- Carries a stepper motor's rotor and drives the load. Datum: output end; positions in mm along the shaft.
- 0 to 24: pulley or coupling, on a round 5 mm (+0/-0.012).
- 25.5 to 30.5 and 64.5 to 69.5: ball bearings with 5 mm bores. A tight fit would take up their small clearance.
- 33.75 to 61.25: toothed steel cores with punched bores of 5.03 mm, pressed on from both ends, and magnets between them. The shaft must not lead flux from core to core.
- Loose bushes, bore 5.15 mm, fill the spaces between cores and bearings.
- The motor's rear face is at 72.
- The rotor's rim is ground true to the bearings with the cores on the shaft.
- Loads: 27 N sideways at the output end; 0.59 N m.
- Indoors. 50,000 a year.

Flux must not pass along the shaft, which rules out ordinary steel. Stainless 303 is practically non-magnetic and turns well. At the front bearing's centre the side load gives 27 × 28 = 756 N mm, or 62 MPa at 5 mm diameter, and the torque adds 24 MPa of shear. Both are low for this steel.

The shaft is 70 mm long. The output end is ground to 4.994 mm, and from 25.5 mm on the journals are 5.001 mm, a light fit that leaves the bearings their clearance. The cores slide over the journals and then press onto a straight knurl of 5.1 mm, which is 0.07 mm larger than their bores and bites into them. A 0.5 mm taper at each end of the knurl starts them straight.

Both ends have centre holes of 1.25 mm. Journals and rotor rim are ground from these same centres, so the rim runs true to the bearings.

The part in FreeCAD (millimetres):

```python
"""Shaft."""

import math
import FreeCAD as App
import Part
from FreeCAD import Vector

FRONT_H = 8
STACK_L = 31
FRONT_SEAT = 1.5  # floor of the bearing pocket, from the outer face
SHEET_T = 0.5
CORE_SHEETS = 12
CORE_L = CORE_SHEETS * SHEET_T
MAGNET_T = 1
PAIR_L = 2 * CORE_L + MAGNET_T
SEPARATOR_T = 1.5
ROTOR_L = 2 * PAIR_L + SEPARATOR_T
ROTOR_Z = FRONT_H + (STACK_L - ROTOR_L) / 2
SHAFT_D = 5
OUTPUT_D = SHAFT_D - 0.006  # NEMA 17 shaft, 5 +0/-0.012
JOURNAL_D = SHAFT_D + 0.001  # 5 js5, a light fit that leaves the small bearings their clearance
SHAFT_OUT = 24
SHAFT_L = 70
JOURNAL_Z = SHAFT_OUT + FRONT_SEAT  # from the output end
SHAFT_CHAMFER = 0.3
CORE_SEAT_D = 5.1  # straight-knurled under the cores
CORE_SEAT_LEAD = 0.5  # taper at each end of the knurl
CENTRE_D = 1.25  # centre hole DIN 332 A 1.25 x 2.65
CENTRE_CONE_D = 2.65
CENTRE_DEPTH = 2.8


def slope(angle):
    return math.tan(math.radians(angle))


def turned(profile):
    """The solid that an outline of (radius, z) gives about the z axis."""
    points = [Vector(r, 0, z) for r, z in profile]
    face = Part.Face(Part.makePolygon(points + points[:1]))
    return face.revolve(Vector(0, 0, 0), Vector(0, 0, 1), 360)


cone_depth = (CENTRE_CONE_D - CENTRE_D) / 2 / slope(30)
centre_hole = turned([(0, 0), (CENTRE_CONE_D / 2, 0), (CENTRE_D / 2, cone_depth), (CENTRE_D / 2, CENTRE_DEPTH), (0, CENTRE_DEPTH + CENTRE_D / 2 / slope(59))])
core_z = SHAFT_OUT + ROTOR_Z
shaft = turned([
    (0, 0),
    (OUTPUT_D / 2 - SHAFT_CHAMFER, 0),
    (OUTPUT_D / 2, SHAFT_CHAMFER),
    (OUTPUT_D / 2, JOURNAL_Z),
    (JOURNAL_D / 2, JOURNAL_Z),
    (JOURNAL_D / 2, core_z - CORE_SEAT_LEAD),
    (CORE_SEAT_D / 2, core_z),
    (CORE_SEAT_D / 2, core_z + ROTOR_L),
    (JOURNAL_D / 2, core_z + ROTOR_L + CORE_SEAT_LEAD),
    (JOURNAL_D / 2, SHAFT_L - SHAFT_CHAMFER),
    (JOURNAL_D / 2 - SHAFT_CHAMFER, SHAFT_L),
    (0, SHAFT_L),
])
shaft = shaft.cut(centre_hole)
shaft = shaft.cut(centre_hole.mirror(Vector(0, 0, SHAFT_L / 2), Vector(0, 0, 1)))

result = shaft
Part.show(result)
```
